- Rear half of a tilting camera housing under a small drone's nose; it closes the housing and holds the camera in place.
- Datum: the tilt axis; x right, y forward, z up with the camera level, in mm.
- Front half: meets this part at y 0; 22.4 wide, z -14 to 12. Its two screw bosses end at y -1.5, at (x 6.4, z -7.5) and (-6.4, 5.5), for 1.4 mm screws from behind.
- Camera: back face at y 4.2, 8 × 8 around z -3.7; its four-pin plug, 6 × 2.9, must pass out near the axis.
- Pivots: Ø3 pins on the axis from both sides.
- Drive: a 0.8 wire enters the right side at y -3.2, z 3.2, with up to 6.3 N. A 0.3 spring hook enters the left at y 0, z 5.
- Tilts 90°, from ahead to down. A wall stands 14.7 behind the axis, a ceiling 13.7 above it.
- 100,000 a year.

The swing decides the outline. The shell is 7 mm deep behind the axis. With square edges its lower rear corner would sweep a radius of about 15.5 mm and hit the wall at 14.7 mm; the upper one would just touch the ceiling. Bevels of 3 mm at 45° bring these down to about 14.5 and 12.6 mm.

It is moulded in ABS with 1.2 mm walls, which also carry the link's force. The pivot holes, 3.2 mm, and the spring's hole lie half in each shell, so the mould forms them without side pins. Only the 1.0 mm link hole needs one. The housing is screwed shut first; the pivot pins and the spring's hook then enter from the sides.

Two pillars meet the front's bosses, with the screw heads sunk in them. Two small tabs locate the halves sideways while the screws are driven; up and down the screws themselves align them, to 0.1 mm either way in their 1.6 mm holes.

A rib, 5 × 1.3 mm, reaches forward to y 3.5 and holds the camera in its seat without screws, through a pad of soft foam. A rib that went on to the camera's back at y 4.2 would have no squeeze, and a deviation of 0.2 mm would leave the camera loose or the seam open. The pad, 5 × 3 mm and 1 mm thick, is stuck to the camera's back at z -5.7, in line with the rib, before the housing is closed. In the gap of 0.7 mm it is squeezed by 0.3 mm, and with that deviation still by 0.1 to 0.5 mm. A 6.6 × 3.2 mm slot, level with the axis, passes the plug.

The model, in build123d:

```python
"""Pod back."""

import math
from build123d import *

STOUT = 1.2
DRAFT = 1.0
DEEP_DRAFT = 0.6  # on deep walls, posts and bores
WALL_ROUND, RIB_ROUND = 0.5, 0.3  # inside corners between walls, and at the roots of ribs and bosses
SHELL_SCREW, SMALL_SCREW = 1.7, 1.4  # tapping screws
CLEAR = {SHELL_SCREW: 1.9, SMALL_SCREW: 1.6}
HEAD_ROOM = {SHELL_SCREW: 3.6, SMALL_SCREW: 3.1}
CAMERA = (8, 2.4)
CAMERA_BARREL = (6, 1.7)
CAMERA_PAD = (1, 0.3)  # soft foam on the camera's back: its thickness, and how far the rib squeezes it
SOCKET_DEPTH = 2.9
VIDEO_SOCKETS = {"Front": (4, -8.4, 8.4), "Flow": (6, 0.6, 8.4)}
TRUNNION_D, TRUNNION_PLAY = 3, 0.2
POD_HALF, POD_Y, POD_Z, POD_R = 11.2, (-7, 9.5), (-14, 12), 2.5
POD_LENS_Z = -3.7
POD_SCREWS, POD_BOSS_Y = [(6.4, -7.5), (-6.4, 5.5)], -1.5
CRANK = 4.5
CRANK_ANGLE = 135
LINK_D = 0.8
SPRING_WIRE = 0.3
SPRING_ARM = 5


def lean(depth, draft=DRAFT):
    return abs(depth) * math.tan(math.radians(draft))


def polar(r, angle):
    return r * math.cos(math.radians(angle)), r * math.sin(math.radians(angle))


def rect(x0, x1, y0, y1, r=0):
    return [(x0, y0, r), (x1, y0, r), (x1, y1, r), (x0, y1, r)]


def centred(x, y, w, h, r=0):
    return rect(x - w / 2, x + w / 2, y - h / 2, y + h / 2, r)


def inset(corners, by):
    """The corners of an outline, moved inward."""
    points = [Vector(*c[:2]) for c in corners]
    turn = math.copysign(1, sum(a.cross(b).Z for a, b in zip(points, points[1:] + points[:1])))
    moved = []
    for corner, before, here, after in zip(corners, points[-1:] + points, points, points[1:] + points[:1]):
        u, v = (here - before).normalized(), (after - here).normalized()
        at = here + Vector(0, 0, turn).cross(u + v) * (by / (1 + u.dot(v)))
        r = corner[2] if len(corner) > 2 else 0
        moved.append((at.X, at.Y, r and max(r - by * math.copysign(1, turn * u.cross(v).Z), 0.4)))
    return moved


def outline(corners):
    """A face through corners (x, y) or (x, y, radius)."""
    points, runs, edges = [Vector(*c[:2]) for c in corners], [], []
    for corner, before, here, after in zip(corners, points[-1:] + points, points, points[1:] + points[:1]):
        r = corner[2] if len(corner) > 2 else 0
        u, v = (before - here).normalized(), (after - here).normalized()
        half = math.radians(u.get_angle(v)) / 2
        runs.append([here + u * (r / math.tan(half)), here + (u + v).normalized() * (r / math.sin(half) - r), here + v * (r / math.tan(half))] if r else [here])
    for run, following in zip(runs, runs[1:] + runs[:1]):
        if len(run) > 1:
            edges.append(Edge.make_three_point_arc(*run))
        if (run[-1] - following[0]).length > 1e-6:
            edges.append(Edge.make_line(run[-1], following[0]))
    return Face(Wire(edges))


def drafted(corners, start, end, draft=DRAFT, plane=Plane.XY):
    """An outline extruded from start to end along the plane's normal, narrowing on its way."""
    way = Vector(0, 0, math.copysign(1, end - start))
    solid = Solid.extrude(outline(corners), (0, 0, end - start))
    if draft:
        solid = solid.draft([f for f in solid.faces() if abs(f.normal_at().Z) < 0.5], Plane((0, 0, 0), z_dir=way), draft)
    return plane.offset(start).location * solid


def tapered(x, y, d, start, end, draft=DEEP_DRAFT, plane=Plane.XY):
    """A post or hole of diameter d at start, narrowing toward end."""
    foot = Plane(plane.from_local_coords((x, y, start)), x_dir=plane.x_dir, z_dir=plane.z_dir * math.copysign(1, end - start))
    h = abs(end - start)
    return Solid.make_cone(d / 2, d / 2 - lean(h, draft), h, foot) if draft else Solid.make_cylinder(d / 2, h, foot)


def beyond(point, normal, by=0):
    """All that lies beyond a plane, which is first moved back."""
    normal = Vector(normal).normalized()
    return Plane(Vector(point) - normal * by, z_dir=normal).location * Solid.make_box(600, 600, 300, Plane((-300, -300, 0)))


def both(*solids):
    """These solids and their mirror images on the left."""
    return [*solids, *(s.mirror(Plane.YZ) for s in solids)]


def cut(*solids):
    add(list(solids), mode=Mode.SUBTRACT)


def inside_corners(shape, least=20):
    """The edges at which two faces meet in an inside corner, and turn by more than least degrees."""
    met = {}
    for face in shape.faces():
        for edge in face.edges():
            met.setdefault(edge, []).append((face.normal_at(edge @ 0.5), edge % 0.5))
    return ShapeList(edge for edge, ((a, way), *others) in met.items() for b, _ in others if a.get_angle(b) > least and a.cross(b).dot(way) < 0)


def round_corners(part, radius, where):
    fillet(inside_corners(part.part).filter_by(where), radius)


def round_last(part, radius=RIB_ROUND, where=lambda edge: True):
    """Rounds the inside corners that the last feature made."""
    last = part.edges(Select.LAST)
    round_corners(part, radius, lambda edge: edge in last and where(edge))


def through_hole(x, y, d, start, end, plane=Plane.XY):
    return tapered(x, y, d, start, end, 0, plane)


FRONT = Plane((0, 0, 0), x_dir=(-1, 0, 0), z_dir=(0, 1, 0))  # seen from ahead: the plane's x is the craft's left, its y is up


def plug_slot(x, y, pins, start, end, plane=Plane.XY):
    """A slot that a JST SH plug passes."""
    return drafted(centred(x, y, pins + 2.6, SOCKET_DEPTH + 0.3, 0.5), start, end, 0, plane)


def pod_form(t, way):
    """The pod's front (way 1) or back, t under its skin; the origin lies on the tilt axis."""
    end = POD_Y[way > 0]
    with BuildPart() as form:
        add(drafted(inset(rect(-POD_HALF, POD_HALF, *POD_Z, POD_R), t), 0, end - way * t, DRAFT, FRONT))
        if way > 0:
            cut(beyond((0, end, POD_Z[0] + 4), (0, 4, -2), t))
        else:
            cut(beyond((0, end, POD_Z[1] - 3), (0, -1, 1), t), beyond((0, end, POD_Z[0] + 3), (0, -1, -1), t))
    return form.part


def trunnion_holes():
    return both(through_hole(0, 0, TRUNNION_D + TRUNNION_PLAY, POD_HALF - 2, POD_HALF + 1, Plane.YZ))


def spring_hole(d=SPRING_WIRE + 0.2):
    """On the seam between the pod's halves, for the spring's hook."""
    return through_hole(0, SPRING_ARM, d, 2 - POD_HALF, -POD_HALF - 1, Plane.YZ)


def crank_hole(end):
    return through_hole(*polar(CRANK, CRANK_ANGLE), LINK_D + 0.2, POD_HALF - 2, end, Plane.YZ)


back = POD_Y[0]
with BuildPart() as part:
    add(pod_form(0, -1))
    cut(pod_form(STOUT, -1))
    round_last(part, WALL_ROUND)
    cut(*trunnion_holes(), spring_hole(), crank_hole(POD_HALF + 1))
    add([tapered(-x, z, 5.2, back + STOUT, POD_BOSS_Y, DEEP_DRAFT, FRONT) for x, z in POD_SCREWS])
    round_last(part)
    cut(*[tapered(-x, z, HEAD_ROOM[SMALL_SCREW], back, POD_BOSS_Y - STOUT, DRAFT, FRONT) for x, z in POD_SCREWS])
    cut(*[through_hole(-x, z, CLEAR[SMALL_SCREW], back, 0, FRONT) for x, z in POD_SCREWS])
    add(drafted(centred(0, POD_LENS_Z - 2, 5, 1.3), back + STOUT, POD_Y[1] - STOUT - CAMERA[1] - CAMERA_BARREL[1] - CAMERA_PAD[0] + CAMERA_PAD[1], DEEP_DRAFT, FRONT))  # presses the camera home through its pad
    round_last(part)
    add(both(drafted(rect(8.4, 11, 7, 9), back, 0, DRAFT, FRONT) & pod_form(STOUT / 2, -1), drafted(rect(8.6, POD_HALF - STOUT - 0.1, 7.3, 8.7), 0, 1.2, 3, FRONT)))  # tabs that find the front
    cut(plug_slot(0, 0, VIDEO_SOCKETS["Front"][0], back - 1, back + 2, FRONT))

result = part.part
```
